At the top of a trailer jack's lifting screw, this piece passes 53.4 kN up to a thrust bearing and takes up to 288 N m from a bevel gear. The datum is its face under the bearing. Above it come the bearing (22.5 mm bore, 48 mm outside) to 15 mm, a fixed plate with a 22 mm plain bush to 35 mm, and a washer to 39 mm. The gear starts there, with a 22 mm bore. An 8 mm hardened pin, centred at 44.2 mm, joins the piece to a slot in the gear. A cross shaft's spacer passes at 68 mm.

Below, the screw ends in a plain 28 mm shank. When the jack closes, its nut presses up on the piece with about 53 kN, through a ring from 40 to 48 mm in diameter. All of it runs in grease. Production is 4,000 a year.

Thrust and torque part company here, so the piece has a broad collar for the one and a slim journal for the other.

The collar is 48 mm across, like the bearing, and also covers the nut's ring. It is 10 mm thick. Above the 2.5 mm socket, 7.5 mm is left round the 28 mm screw, and 53.4 kN shears it at 81 MPa.

The journal is 21.85 mm, for 0.15 mm of play in the bush, and rises 59 mm above the datum: 20 mm into the gear and 9 mm short of the spacer. At 288 N m it has 141 MPa of shear, and 206 MPa at the 8.2 mm pin hole. That calls for 42CrMo4, at about 30 HRC.

The socket, 28.1 mm wide, centres the screw for welding. A 1 mm chamfer leads the journal into bush and gear. The piece is turned from bar in two chuckings and cross-drilled in a jig.

The model, in OpenSCAD:

```openscad
/* Screw head. Its collar backs the thrust bearing, and the nut closes against its underside.
The model stands with that underside at z = 0, so the datum under the bearing is at z = 10.
SCREW_TOP and the names in _Z are heights above the ground, with the jack closed. */

$fn = 96;

PLAY = 0.15;
SHAFT_Z = 654;
END_CHAMFER = 1;
GEAR_HUB_END = 44;
PIN = 8;
DRIVE_HOLE = 8.2;
JOURNAL = 22;
SCREW_TOP = 630;
STACK_PLAY = 1.2;
// the head is welded on the screw, not upset from it
HEAD_T = 10;
HEAD_SOCKET = 28.1;
HEAD_SOCKET_DEEP = 2.5;
WASHER_T = 4;
PLATE_T = 20;
BEARING_D = 48;
BEARING_H = 15;
GEAR_Z = SHAFT_Z - GEAR_HUB_END;
DRIVE_PIN_Z = GEAR_Z + STACK_PLAY + PIN / 2;
PLATE_Z = GEAR_Z - WASHER_T - PLATE_T;
SHOULDER_Z = PLATE_Z - BEARING_H - HEAD_T;

module head() {
    journal_r = (JOURNAL - PLAY) / 2;
    top = SCREW_TOP - SHOULDER_Z;

    rotate_extrude()
        polygon([
            [0, HEAD_SOCKET_DEEP],
            [HEAD_SOCKET / 2, HEAD_SOCKET_DEEP],
            [HEAD_SOCKET / 2, 0],
            [BEARING_D / 2, 0],
            [BEARING_D / 2, HEAD_T],
            [journal_r, HEAD_T],
            [journal_r, top - END_CHAMFER],
            [journal_r - END_CHAMFER, top],
            [0, top]
        ]);
}

module drive_hole() {
    translate([0, 0, DRIVE_PIN_Z - SHOULDER_Z])
        rotate([0, 90, 0])
            cylinder(d = DRIVE_HOLE, h = JOURNAL, center = true);
}

difference() {
    head();
    drive_hole();
}
```
